- Job: hold the inlet and exhaust ports of a bench vacuum pump down on its housing, both at once.
- Datum: the housing's flat top, at an M8 thread 18 mm deep. The ports stand upright on one line through it, 38 mm to either side.
- Each port has a collar 36 mm wide that reaches 3.5 mm above the datum, then a 28 mm neck up to at least 9.5 mm. The flanges above are 30 and 40 mm wide and are one piece with the necks.
- Each collar needs about 1.5 kN, centred on the port's axis so that its O-ring closes evenly. Exhaust pressure adds only 35 N.
- Users undo the clamp to rinse a strainer. A firm hand on the screw must not overload the collars.
- Within 27 mm of each port's axis, stay below 11 mm, clear of the hose clamps.
- Room air up to 40 °C, on a housing warmed by oil.
- 3,000 a year, one per pump.

One screw has to load two ports equally, and its torque must not decide the load. The answer is a stiff bridge with a fork at each end. The forks are open because the 30 and 40 mm flanges can't pass a hole that fits a 28 mm neck.

- **Load limit:** the underside clears the housing by 0.15 mm. At 8 N m an M8 screw pulls about 8 ÷ (0.2 × 0.008) = 5 kN. The bridge bends until its middle lands, at an estimated 1.5 kN a fork, and the housing takes the rest.
- **Centred pressure:** a 0.5 mm relief round the inner side of each fork moves the contact to either side of the port's axis, so the collar isn't tipped.
- **Depth:** bending is greatest at the screw, 1,500 N × 38 mm = 57 N m. On 34 × 9.35 mm that is at most 115 MPa. The bridge is therefore 12 mm high there and falls to 6.5 mm at the ends. A flat 20 mm seat takes the washer.

It is gravity die cast in A356 with 2° of draft, hardened to T6, milled on both sides and painted. Plain A356 isn't enough: as cast it yields at about 100 MPa, less than the 115 MPa at the screw, and the bridge could stay bent. T6 yields above 150 MPa, 1.3 times the stress there. Hardening comes before milling, so that any warp from the quench is milled away.

The part in OpenSCAD (millimetres):

```openscad
// Port clamp. A solid bridge. At 8 N m its middle lands on the housing, and each fork presses a collar on its axis with 1.5 kN.
// A356, hardened to T6 before it is milled: as cast, it could stay bent.

$fn = 96;

CLEAR_8 = 9;
PORT_Y = 38;
COLLAR_H = 3.5;
NECK_D = 28;
CLAMP_W = 43;
CLAMP_L = 92;
CLAMP_END = 6.5;
CLAMP_RIDGE = 12;
CLAMP_SEAT = 9.5;
CLAMP_SEAT_D = 20;
CLAMP_GAP = 0.15;
CLAMP_STOCK = 0.8;
FORK_R = 18.5;
FORK_RELIEF = [10, 0.5, 70];  // relief: width, depth and half of its angle
CORNER_R = 2;
DRAFT = 2;
eps = 0.01;

module bore(z, d, depth) {
    translate([0, 0, z]) cylinder(h = depth, d = d);
}

module forks(radius, height, taper = 0) {
    for (side = [-1, 1])
        hull()
            for (y = [PORT_Y, PORT_Y + 20])
                translate([0, side * y, 0])
                    cylinder(h = height, r1 = radius, r2 = radius + height * tan(taper));
}

module clamp_casting() {
    half = CLAMP_L / 2;
    height = CLAMP_RIDGE + CLAMP_STOCK + eps;
    roof = [[-half, CLAMP_GAP], [half, CLAMP_GAP], [half, CLAMP_END], [0, CLAMP_RIDGE], [-half, CLAMP_END]];
    difference() {
        intersection() {
            translate([0, 0, -CLAMP_STOCK])
                hull()
                    for (x = [-1, 1], y = [-1, 1])
                        translate([x * (CLAMP_W / 2 - CORNER_R), y * (half - CORNER_R), 0])
                            cylinder(h = height, r1 = CORNER_R, r2 = CORNER_R - height * tan(DRAFT));
            rotate([90, 0, 90])
                linear_extrude(height = 2 * CLAMP_W, center = true)
                    polygon(roof);
        }
        translate([0, 0, -CLAMP_STOCK])
            forks(NECK_D / 2 + 0.2, height, DRAFT);
    }
}

module slot_arc(radius, width, angle) {
    steps = 56;
    turns = [for (i = [0 : steps]) 90 - angle + 2 * angle * i / steps];
    inner = radius - width / 2;
    outer = radius + width / 2;
    polygon(concat(
        [for (a = turns) outer * [cos(a), sin(a)]],
        [for (i = [steps : -1 : 0]) inner * [cos(turns[i]), sin(turns[i])]]
    ));
    for (a = [90 - angle, 90 + angle])
        rotate(a) translate([radius, 0]) circle(d = width);
}

module relief() {
    width = FORK_RELIEF[0];
    deep = FORK_RELIEF[1];
    angle = FORK_RELIEF[2];
    linear_extrude(height = COLLAR_H + deep)
        for (side = [0, 1])
            mirror([0, side])
                translate([0, -PORT_Y])
                    slot_arc(NECK_D / 2, width, angle);
}

difference() {
    clamp_casting();
    forks(FORK_R, COLLAR_H);
    relief();
    bore(0, CLEAR_8, CLAMP_RIDGE);
    bore(CLAMP_SEAT, CLAMP_SEAT_D, CLAMP_RIDGE);
}
```
